Hand lever brake, friction lining. The lever sits on an 8 mm shaft that comes out of a painted aluminium wall. Without drag it would slam over when its magnet snaps down, so we want about 0.75 N m.

Measured outward from the wall:
- A bronze bush flange, 15 mm across, stands 1 mm out round the shaft. It must stay unloaded.
- The lever's inner face is at 10 mm.
- Against the lever lie disc springs, 2.4 mm high as fitted, then a 2 mm steel washer, 19 mm across, which turns with the shaft. The springs press it toward the wall with 330 N.
- A guide arm runs along the wall under the shaft, its top edge 10 mm below the shaft's axis, so only a radius of 10 mm is free. The stop pins stand farther out.

Your part fills the rest. It should rub on the washer and not on the paint. The lever swings 166 degrees, dry and in dust. We build 300 a year.

The stack leaves 10 − 2 − 2.4 = 5.6 mm, and the lining is exactly that long. I make it from phenolic laminate, which rubs dry on steel without seizing, turned from rod to the washer's 19 mm.

A recess in the wall side, 15.5 mm wide and 1.5 mm deep, goes over the bush flange with 0.5 mm to spare. It also decides where the lining slips. On the wall it bears only from 15.5 mm to the edge chamfer at 18.4 mm, at a mean radius of 8.5 mm. On the washer it bears from the 8.2 mm bore outward, at 7.0 mm. With like friction the washer side gives way first, and the paint is spared.

0.75 N m from 330 N at 7.0 mm needs a friction of 0.33. That is at the high end for this pair, so the drag has to be measured. The pressure is 1.5 MPa on the washer and 4.3 MPa on the wall.

The part in FreeCAD (millimetres):

```python
"""Lever spacer. The lining of the lever's friction brake."""

import FreeCAD as App
import Part
from FreeCAD import Vector

CRANK_BUSH = (10, 7.5, 15, 1)  # outside, length, flange and its thickness
LEVER_GAP = 10
BRAKE_D = 19
BRAKE_T = 2
DISC_SPRINGS = 3
DISC_FITTED = 0.8
LEVER_SPACER_L = LEVER_GAP - BRAKE_T - DISC_SPRINGS * DISC_FITTED

spacer = Part.makeCylinder(BRAKE_D / 2, LEVER_SPACER_L)
spacer = spacer.makeChamfer(0.3, [e for e in spacer.Edges if isinstance(e.Curve, Part.Circle)])

bore = Part.makeCylinder(8.2 / 2, LEVER_SPACER_L + 2, Vector(0, 0, -1))
# room for the bush
bush_room = Part.makeCylinder((CRANK_BUSH[2] + 0.5) / 2, CRANK_BUSH[3] + 0.5)
spacer = spacer.cut(bore).cut(bush_room)

result = spacer
Part.show(result)
```
